- What it does: closes the left end of a mower's control box, and carries a fan and a charging socket.
- Datum: lower front corner of the box, seen from the side; sizes are back, then up.
- Tray it joins, of 1.2 mm sheet: front wall 174 mm high, floor 165 mm long, rear wall 49 mm high.
- Frame: a side plate lies against this wall's outside, up to 43 mm back and 45 mm up, and carries the box there.
- Lid that shuts over it: outside line from (0, 180) to (101, 180), (167, 102) and (167, 0). The lid is 2 mm sheet with a flange hanging outside this wall.
- Fan inside, 80 mm square with a 76 mm bore and a 30 mm hub, centred at (59, 91). Four M4 screws on a 71.5 mm square pass right through it.
- Filter grille outside, 85 mm square and 4 mm thick, over the fan's openings and on the same four screws. Its gaps are 4 mm at most.
- Socket at (42, 147): 22 mm body, two M4 screws 40 mm apart, level, driven from outside.
- Fingers must stay out of the fan.
- Rain and grass dust. 500 a year.

This is a flat wall with many openings, so I laser-cut it from 1.5 mm DC01, which welds to the tray and the frame and needs no bends.

Its edge follows the lid's line 4 mm inside it. That leaves 2 mm to the lid's sheet as it shuts. At the back that line alone would leave this wall short of the tray: its edge would be at 163 mm and the inner face of the tray's rear wall is at 163.8 mm, so the weld there would have to bridge a 0.8 mm slit. The lowest 49 mm of that edge therefore runs back to 164.4 mm, half over the rear wall's sheet and still 0.6 mm clear of the lid's. That joint is welded from inside, so that no bead holds the lid off.

For the fan I cut three rings of four curved slots, 6 mm wide with 4 mm of metal between rings. The outermost reaches 36 mm from the centre, inside the fan's 38 mm bore radius, and the two outer rings open about 1,800 mm² clear of its hub. These slots alone don't stop grass dust; the filter grille over them does, and its narrower gaps keep fingertips from the blades.

The fan's screws get 4.5 mm clearance holes. The socket's screws get 5.4 mm holes for self-clinching nuts, so they go in from outside with no loose nut to hold. A 22.5 mm hole takes the socket's body.

The part in FreeCAD (millimetres):

```python
"""Box end left. x runs back and z up from the machine's origin: the box's lower front corner is at x = 311, z = 286. The outside faces -y."""

import math

import FreeCAD as App
import Part
from FreeCAD import Vector

SIDES = (-1, 1)  # left, right
THIN = 2
CLEAR = {3: 3.4, 4: 4.5, 5: 5.5, 6: 6.6, 8: 9, 10: 11}  # clearance holes by thread
BOX_X, BOX_END, BOX_FLOOR = 311, 478, 286
TRAY_T, END_T = 1.2, 1.5
BOX_TOP, BOX_LIP = 466, 335  # BOX_LIP: top of the tray's rear wall
SLOPE = ((412, BOX_TOP), (BOX_END, 388))
FAN = (370, 377)
FAN_SCREWS = 71.5
SOCKET = (353, 433)
SOCKET_SCREWS = 40
CLINCH = {4: (5.4, 7.9, 2), 5: (6.4, 8.7, 2), 6: (8.7, 11, 4)}  # hole, body and height of a self-clinching nut


def outline(points, y):
    """A closed face in x and z at y."""
    corners = [Vector(x, y, z) for x, z in points]
    return Part.Face(Part.makePolygon(corners + corners[:1]))


def shifted(before, point, after, distance):
    """A corner moved so that both its lines lie distance further left."""
    normals = [Vector(a[1] - b[1], b[0] - a[0], 0).normalize() for a, b in ((before, point), (point, after)) if a and b]
    move = (normals[0] + normals[-1]) * (distance / (1 + normals[0].dot(normals[-1])))
    return point[0] + move.x, point[1] + move.y


def slot(centre, radius, middle, half, width, y):
    """A round-ended slot along an arc, half degrees to each side of middle."""

    def spot(r, angle, along=0):
        a = math.radians(angle)
        return Vector(
            centre[0] + r * math.cos(a) - along * math.sin(a),
            y,
            centre[1] + r * math.sin(a) + along * math.cos(a),
        )

    start, end = middle - half, middle + half
    inner, outer = radius - width / 2, radius + width / 2
    arcs = [
        Part.Arc(spot(outer, start), spot(outer, middle), spot(outer, end)),
        Part.Arc(spot(outer, end), spot(radius, end, width / 2), spot(inner, end)),
        Part.Arc(spot(inner, end), spot(inner, middle), spot(inner, start)),
        Part.Arc(spot(inner, start), spot(radius, start, -width / 2), spot(outer, start)),
    ]
    return Part.Face(Part.Wire([arc.toShape() for arc in arcs]))


def holes(points, axis, diameter, depth):
    """Cylinders that start at points and run along axis."""
    return [Part.makeCylinder(diameter / 2, depth, Vector(*p), axis) for p in points]


def square(centre, pitch):
    return [(centre[0] + i * pitch / 2, centre[1] + j * pitch / 2) for i in SIDES for j in SIDES]


Y = Vector(0, 1, 0)
LID_LINE = [(BOX_END, BOX_FLOOR), SLOPE[1], SLOPE[0], (BOX_X, BOX_TOP)]


def box_end(grille):
    """An end wall with three rings of air slots."""
    edge = [shifted(a, b, c, 2 * THIN) for a, b, c in zip([None, *LID_LINE], LID_LINE, [*LID_LINE[1:], None])]
    weld_x = BOX_END - THIN - TRAY_T / 2  # half over the tray's rear wall, for the weld
    wall = outline(
        [(BOX_X, BOX_FLOOR), (weld_x, BOX_FLOOR), (weld_x, BOX_LIP), (edge[0][0], BOX_LIP), *edge[1:]], -END_T / 2
    ).extrude(Y * END_T)
    slots = [
        slot(grille, radius, middle, half, 6, -END_T / 2).extrude(Y * END_T)
        for middle in (0, 90, 180, 270)
        for radius, half in ((13, 22), (23, 31), (33, 35))
    ]
    return wall.cut(slots)


SOCKET_HOLES = [(SOCKET[0] + s * SOCKET_SCREWS / 2, SOCKET[1]) for s in SIDES]

part = box_end(FAN)
part = part.cut(
    holes([(x, -END_T / 2, z) for x, z in square(FAN, FAN_SCREWS)], Y, CLEAR[4], END_T)
    + holes([(x, -END_T / 2, z) for x, z in SOCKET_HOLES], Y, CLINCH[4][0], END_T)
    + holes([(SOCKET[0], -END_T / 2, SOCKET[1])], Y, 22.5, END_T)
)

result = part
Part.show(result)
```
